- Smooth outer skin for the first segment of a prosthetic finger; it carries no grip load.
- Datum: knuckle axle; x to the fingertip, y across, z to the palm. The middle axle is at x 33.5, z 0.
- It goes over a steel channel that is open to the palm: half width 6.75 mm at both axles and 5.2 mm at the waist, back face at z −6.3. The channel's ears have a radius of 4.3 mm round each axle.
- The heads of the axles and their screws are up to 4.8 mm across and stand up to 1.4 mm off the channel.
- A 2 mm cross pin, ending at y ±6, slides on an arc through x/z 13.3/10, 16.7/8.1 and 18.4/6. It runs in slots 2.2 mm wide in the channel's sides, which take its load.
- Neighbouring fingers leave 9 mm on each side of the middle plane.
- Knocks, 1 m drops, sweat, −5 to 45 °C.
- 1,000 a year.

This is a thin skin that takes knocks, so it is tough PC-ABS, injection moulded with a wall of about 1 mm. At the ears it reaches 7.8 mm from the middle plane, inside the 9 mm allowed.

It is a trough like the channel beneath, pushed on from the back and bonded. The inside starts 0.03 mm off the steel and opens by 0.6° toward the palm. That draft frees the moulding core and leaves a gap for adhesive. The side openings can't draw with the core, so the outer cavity splits sideways.

Openings of 5.2 mm clear the axle heads by 0.2 mm all round, so the axles can be undone with the cover in place. A curved slot 2.6 mm wide on each side lets the cross pin slide, and is 0.2 mm clear of the steel's edge all round. The fit at the waist lets the cover sit about 0.1 mm too far forward, where in a slot no wider than the steel's 2.2 mm the pin would pull on the plastic before it reaches the steel. The wider slot still leaves a rim of about 0.9 mm on the palm side. The palm-side edge round the pin stops 0.2 mm short of the steel's.

CAD program (build123d, mm):

```python
"""Short proximal cover."""

import math
from build123d import *

SHORT = 33.5
DRIVE_PIN, SLOT_MID, SLOT_END, SLOT_W = (13.2, 10), (16.7, 8.1), (18.4, 6), 2.2
EAR_R, EAR_IN, WAIST_IN, FRAME_WALL, COVER_WALL = 4.3, 5.35, 3.8, 1.4, 1
BRIDGE_FROM, BRIDGE_SHORT_OF, BRIDGE_FLOOR, BRIDGE_R = 14.5, 7, -4.9, 2.1
HERE = Location()
CUT, KEEP = Mode.SUBTRACT, Mode.INTERSECT


def belt(*circles):
    """The face inside a belt laid anticlockwise round circles (u, v, radius). A negative radius is a hollow, 0 a corner."""
    normals = [math.atan2(b[1] - a[1], b[0] - a[0]) - math.acos((a[2] - b[2]) / math.dist(a[:2], b[:2])) for a, b in zip(circles, circles[1:] + circles[:1])]
    on = lambda c, angle: Vector(c[0] + c[2] * math.cos(angle), c[1] + c[2] * math.sin(angle))
    edges = []
    for k, circle in enumerate(circles):
        start, end = normals[k - 1], normals[k]
        if circle[2]:
            sweep_angle = (end - start) % math.tau if circle[2] > 0 else -((start - end) % math.tau)
            edges.append(Edge.make_three_point_arc(on(circle, start), on(circle, start + sweep_angle / 2), on(circle, end)))
        edges.append(Edge.make_line(on(circle, end), on(circles[(k + 1) % len(circles)], end)))
    return Face(Wire(edges))


def outline(*corners, r=0):
    """A polygon through corners (u, v) or (u, v, radius); r rounds those that name no radius."""
    if sum(a[0] * b[1] - b[0] * a[1] for a, b in zip(corners, corners[1:] + corners[:1])) < 0:
        corners = corners[::-1]
    circles = []
    for k, corner in enumerate(corners):
        p = Vector(corner[:2])
        a, b = ((Vector(q[:2]) - p).normalized() for q in (corners[k - 1], corners[(k + 1) % len(corners)]))
        radius = corner[2] if len(corner) > 2 else r
        centre = p + (a + b) * (radius / abs(a.cross(b).Z)) if radius else p
        circles.append((centre.X, centre.Y, math.copysign(radius, b.cross(a).Z)))
    return belt(*circles)


def disc(centre, d):
    return Pos(*centre) * Face(Wire.make_circle(d / 2))


def prism(sketch, axis, low, high, at=HERE, taper=0):
    """A sketch in (y, z), (x, z) or (x, y), extruded along x, y or z of the frame at."""
    plane, along = {"x": (Plane.YZ, Vector(1, 0, 0)), "y": (Plane.XZ, Vector(0, 1, 0)), "z": (Plane.XY, Vector(0, 0, 1))}[axis]
    face = Pos(along * low) * plane.location * sketch
    return at * extrude(face, abs(high - low), dir=along * math.copysign(1, high - low), taper=taper, mode=Mode.PRIVATE).solid()


def pocket(sketch, axis, low, high, at=HERE, taper=0):
    add(prism(sketch, axis, low, high, at, taper), mode=CUT)


def proximal_plan(length, out):
    """Seen from the back: wide at both pairs of ears, waisted between. out: how far outside the frame's inner faces."""
    half = [(-7, EAR_IN + out), (7, EAR_IN + out, 12), (13, WAIST_IN + out, 12), (length - 14.5, WAIST_IN + out, 14), (length - 7, EAR_IN + out, 14), (length + 7, EAR_IN + out)]
    return outline(*half, *((p[0], -p[1], *p[2:]) for p in half[::-1]))


def proximal_trough(length, out, taper=0):
    """The plan as a body with a rounded back."""
    top = 14 if not taper else 13
    trough = prism(proximal_plan(length, out + (top - BRIDGE_FLOOR - BRIDGE_R) * math.tan(math.radians(taper))), "z", top, BRIDGE_FLOOR - out, taper=taper)
    return trough.fillet(BRIDGE_R + out, [e for e in trough.edges().group_by(Axis.Z)[0] if abs(e.center().Y) > 1])


def proximal_profile(length, less=0):
    """Seen from the side: two ears, the lobe with the drive slot, and the bridge across the back."""
    end, hollow = length - BRIDGE_SHORT_OF, 8 if length == SHORT else 18
    return belt((0, 0, EAR_R), (BRIDGE_FROM - 2, -6.3, -2), (BRIDGE_FROM + 0.5, -9, 0), (end - 0.5, -9, 0), (end + 2, -6.3, -2), (length, 0, EAR_R), (length - 2.5, hollow + 4.6 - less, -hollow),
                (14.6, 0.4, 11.7 - less), (*DRIVE_PIN, 2.4 - less), (7, 7.5 - less, -3))


def drive_slot(more=0):
    with BuildSketch() as slot:
        SlotArc(Edge.make_three_point_arc((DRIVE_PIN[0] + 0.08, DRIVE_PIN[1]), SLOT_MID, SLOT_END), SLOT_W + more)
    return slot.face()


def cover_windows(length):
    return [disc((0, 0), 5.2), disc((length, 0), 5.2), drive_slot(0.4)]  # 0.2 clear of the steel's slot all round, so the pin pulls on the steel only


length = SHORT

with BuildPart() as cover:
    add(proximal_trough(length, FRAME_WALL + COVER_WALL, 0.6))
    add(prism(proximal_profile(length, 0.2), "y", -10, 10), mode=KEEP)
    add(proximal_trough(length, FRAME_WALL + 0.03, 0.6), mode=CUT)
    for window in cover_windows(length):
        pocket(window, "y", -10, 10)

result = cover.part
```
